The suction fan in our floor robot turns at 30,000 rpm, and must not shake the chassis. It weighs 105 g. Its round tail, 28 mm across and 14 mm long, holds the motor and gets warm.

The tail lies in a half-round cradle in the chassis, 33 mm across and about 2 mm thick. A clamp with the same radius, 8 mm wide, is screwed down over it. Your part goes between. It has to hold the fan against turning, with a reaction of 4.3 mN m, and against creeping along its axis, and it must be easy to push on by hand before the fan is laid in. We need 50,000 a year.

At 500 turns a second any hard contact would be heard, so the tail should touch nothing but rubber. Silicone keeps its spring next to a warm motor. The part is a plain ring, pressed in a simple mould.

The bore is 27.4 mm. It stretches 2% over the 28 mm tail, which grips yet still goes on by hand. The outside is 33 mm when free and grows to about 33.5 on the fan, so cradle and clamp squeeze it by a quarter of a millimetre all round. That holds the fan: the motor's reaction is only 0.0043 / 0.014 = 0.3 N at the tail's surface.

The ring is 8 mm long, as wide as the clamp. Its wall is 2.8 mm. How much noise still gets through is to be tested.

CAD program (CadQuery, mm):

```python
"""Fan sleeve."""

import cadquery as cq

FAN_SLEEVE_D = 33

result = (
    cq.Workplane("XY")
    .circle(FAN_SLEEVE_D / 2)
    .circle(13.7)
    .extrude(4, both=True)
)
```
